This is a joint's gear case, carrying the motor's stator outside. z = 0: rear face of the rotor bearing (18 × 4 mm); a 0.6 mm spring sits ahead of it.

- Carrier bearing: 50 × 6 mm, from z = 1.8. The carrier, bore 22 mm, turns from z = 2.55.
- Ring gear: 54 mm, z = 7.9 to 19.6; three 2 × 6 mm keys half sunk in its front end, from −9.75°; 25 N m.
- Stator: bore 58 mm, z = 2.1 to 17.15, with a flat 28.33 mm out at 128°; 5 N m, 36 W. Coils reach z = 19.1.
- Housing wall: z = 21.3, pilot 91.6 mm, with a 53.6 mm lip back to z = 19.7 that shuts the ring gear and keys in; seven M2.5 on 86 mm (every 45° from 22.5°, none at 112.5°), 2 mm pin 35 mm out at 0°. Three M2.5 tips end at the wall, 27.2 mm out.
- Leads leave at 123°, 14 mm wide; their guard takes M2 at 103° and 143° on 86 mm.

The rotor's web spins below z = −0.6; its rim, 89.4 mm across, runs round the stator up to z = 17.15, and its 11.8 mm nose passes forward through the boss. Yearly: 1,000.

Heat decides the material. From the stator's middle, 36 W travels about 10 mm along a wall of roughly 346 mm² section. In 6061-T6 that costs 6 K; steel would cost over 20. A 1.7 mm flange, 91.55 mm across, then spreads it over the housing wall.

The wall is 2 mm between the ring gear's 54 mm bore and the stator's seat, 1.3 mm at the flat and 0.9 mm behind the key grooves. Each key carries 25/(3 × 0.027) = 309 N. Floor and boss close the rear as far as the rotor bearing, to keep the grease in; the boss holds the rotor bearing and gives the spring a lip.

The screws sit outside the stator, so the finished unit goes in and out as one. They carry 30/(7 × 0.043) = 100 N each. The pin's hole is 2.2 mm: the pilot centres, the pin only clocks.

It is turned from both ends, and the flat and the leads' gap are milled. The gear and carrier-bearing seats are then bored in line.

CAD program (CadQuery, mm):

```python
"""Stator hub. The solid's z = 0 is the brief's; the levels named _Z count from 20.7 mm behind it."""

import math
import cadquery as cq

EDGE = 0.2  # broken edge
LEAD_IN = 0.4  # on bores, seats and spigots
SLIP = 0.05  # off a spigot's diameter
BOND = 0.06  # off a diameter that is bonded with epoxy
RETAINED = 0.03  # play of a seat that is bonded with retaining compound
FLOAT = 0.01
THREADS = {2: (0.4, 1.6, 2.2), 2.5: (0.45, 2.05, 2.7), 3: (0.5, 2.5, 3.4), 4: (0.7, 3.3, 4.5)}  # pitch, tap drill, clearance hole
SUNK_HEADS = {2: (3.8, 1.3), 2.5: (4.7, 1.5)}  # DIN 7991 head and key
SUNK = 0.05  # a countersunk head lies this far under its face
CARRIER_BEARING = (40, 50, 6, 43, 47)  # 6708
REAR_BEARING = (12, 18, 4, 13.9, 16.2)  # 6701
OUTER_SEAT_D = CARRIER_BEARING[1] + RETAINED
REAR_SEAT_D = REAR_BEARING[1] + FLOAT
CARRIER_LIP_D = 48  # shoulders on the outer rings
LOWER_BEARING_Z = 22.5
REAR_BEARING_Z = 20.7
SPRING_FITTED = 0.6
DRUM_D = 96
WALL_Z = 42  # inside of the front wall
HUB_PILOT_D = 91.6
MOUNT_COUNT = 8
MOUNT_PITCH = 360 / MOUNT_COUNT
SUN_TEETH = 16
PLANET_TEETH = 32
RING_TEETH = SUN_TEETH + 2 * PLANET_TEETH
RING_D = 54
RING_Z = 28.6
RING_W = 11.7
KEY_D, KEY_L, KEY_COUNT = 2, 6, 3  # ISO 8734 pins, as keys and as the hub's dowel
OUTPUT_ANGLE = -12
HUB_Z, HUB_FLOOR_Z, HUB_FLANGE_Z = REAR_BEARING_Z, 22.2, 40.3
HUB_SHOULDER_D = 59.6
HUB_RELIEF_D, HUB_RELIEF_Z = 57.6, 41.4  # clear of the three M2.5 tips at the wall
HUB_BOSS_D, HUB_BOSS_Z, HUB_LIP_D = 21, 26.3, 15
HUB_PCD = 86
HUB_M = 2.5
HUB_DOWEL_R, HUB_DOWEL_ANGLE = 35, 0
HUB_DOWEL_HOLE_D = 2.2
HUB_FLAT = 28.3  # from the axis; it clocks the stator
STATOR_BORE_D = 58
STACK_Z, SHEET_T, SHEETS = 22.8, 0.35, 43
STACK_L = SHEET_T * SHEETS
SLOTS = 36
LEAD_ANGLE = 123
STATOR_ANGLE = LEAD_ANGLE + 180 / SLOTS
GAP_FROM, GAP_W, GAP_R = 31, 14, 3.2  # in the hub's flange
GUARD_SPREAD = 20
GUARD_M = 2
GUARD_ANGLES = [LEAD_ANGLE - GUARD_SPREAD, LEAD_ANGLE + GUARD_SPREAD]
HUB_SCREW_ANGLES = [a for a in ((k + 0.5) * MOUNT_PITCH for k in range(MOUNT_COUNT)) if abs(a - LEAD_ANGLE) > GUARD_SPREAD]


def polar(radius, angle):
    """The point at that radius and angle."""
    return radius * math.cos(math.radians(angle)), radius * math.sin(math.radians(angle))


def ring_of(count, first=0):
    return [first + k * 360 / count for k in range(count)]


def chamfered(corners):
    """(diameter, level) points of a turned outline; a third number chamfers that corner."""
    points = []
    for k, (d, z, *size) in enumerate(corners):
        for other in (corners[k - 1], corners[(k + 1) % len(corners)]) if size else ():
            share = size[0] / math.hypot((other[0] - d) / 2, other[1] - z)
            points.append((d + (other[0] - d) * share, z + (other[1] - z) * share))
        points += [] if size else [(d, z)]
    return points


def half_section(corners, datum=0):
    """The outline of a turned piece whose own z = 0 lies at the level datum."""
    return cq.Workplane("XZ").polyline([(d / 2, z - datum) for d, z in chamfered(corners)]).close()


RING_ANGLE = OUTPUT_ANGLE + 180 / RING_TEETH
KEY_Z = RING_Z + RING_W - KEY_L
STACK_TOP_Z = STACK_Z + STACK_L
HUB_D, HUB_FLANGE_D = STATOR_BORE_D - BOND, HUB_PILOT_D - SLIP
REAR_TOP_Z = REAR_BEARING_Z + REAR_BEARING[2]
REAR_LIP_Z = REAR_TOP_Z + SPRING_FITTED

flange = HUB_FLANGE_Z - HUB_Z
hub = half_section([
    (HUB_D, HUB_Z, 2 * LEAD_IN), (HUB_D, STACK_TOP_Z), (HUB_SHOULDER_D, STACK_TOP_Z), (HUB_SHOULDER_D, HUB_FLANGE_Z), (HUB_FLANGE_D, HUB_FLANGE_Z), (HUB_FLANGE_D, WALL_Z, 1.5 * EDGE),
    (HUB_RELIEF_D, WALL_Z, EDGE), (HUB_RELIEF_D, HUB_RELIEF_Z), (RING_D, HUB_RELIEF_Z, LEAD_IN), (RING_D, RING_Z), (OUTER_SEAT_D, RING_Z, LEAD_IN), (OUTER_SEAT_D, LOWER_BEARING_Z),
    (CARRIER_LIP_D, LOWER_BEARING_Z), (CARRIER_LIP_D, HUB_FLOOR_Z), (HUB_BOSS_D, HUB_FLOOR_Z), (HUB_BOSS_D, HUB_BOSS_Z), (HUB_LIP_D, HUB_BOSS_Z), (HUB_LIP_D, REAR_LIP_Z),
    (REAR_SEAT_D, REAR_LIP_Z), (REAR_SEAT_D, HUB_Z, LEAD_IN),
], HUB_Z).revolve(360, (0, 0, 0), (0, 1, 0))

flat = (
    cq.Workplane("XY")
    .box(10, 30, STACK_TOP_Z - HUB_Z, centered=(False, True, False))
    .translate((HUB_FLAT, 0, 0))
    .rotate((0, 0, 0), (0, 0, 1), STATOR_ANGLE)
)

gap_end = DRUM_D / 2 + 2 * GAP_R
gap = (
    cq.Workplane("XY", origin=(0, 0, flange))
    .moveTo((GAP_FROM + gap_end) / 2, 0)
    .rect(gap_end - GAP_FROM, GAP_W)
    .extrude(WALL_Z - HUB_FLANGE_Z)
    .edges("|Z")
    .fillet(GAP_R)
    .rotate((0, 0, 0), (0, 0, 1), LEAD_ANGLE)
)

keys = (
    cq.Workplane("XY", origin=(0, 0, KEY_Z - HUB_Z))
    .pushPoints([polar(RING_D / 2, a) for a in ring_of(KEY_COUNT, RING_ANGLE)])
    .circle((KEY_D + BOND) / 2)
    .extrude(WALL_Z - KEY_Z)
)

hub = hub.cut(flat).cut(gap).cut(keys)

# the screws enter from the flange's rear face, where the plane's y axis is reversed
rear_face = cq.Workplane("XY", origin=(0, 0, flange)).transformed(rotate=(180, 0, 0))
hub = (
    hub.copyWorkplane(rear_face)
    .pushPoints([polar(HUB_PCD / 2, -a) for a in HUB_SCREW_ANGLES])
    .cskHole(THREADS[HUB_M][2], SUNK_HEADS[HUB_M][0] + 2 * SUNK, 90)
)

front_face = cq.Workplane("XY", origin=(0, 0, WALL_Z - HUB_Z))
hub = (
    hub.copyWorkplane(front_face)
    .pushPoints([polar(HUB_PCD / 2, a) for a in GUARD_ANGLES])
    .hole(GUARD_M)
    .pushPoints([polar(HUB_DOWEL_R, HUB_DOWEL_ANGLE)])
    .hole(HUB_DOWEL_HOLE_D)
)

result = hub
```
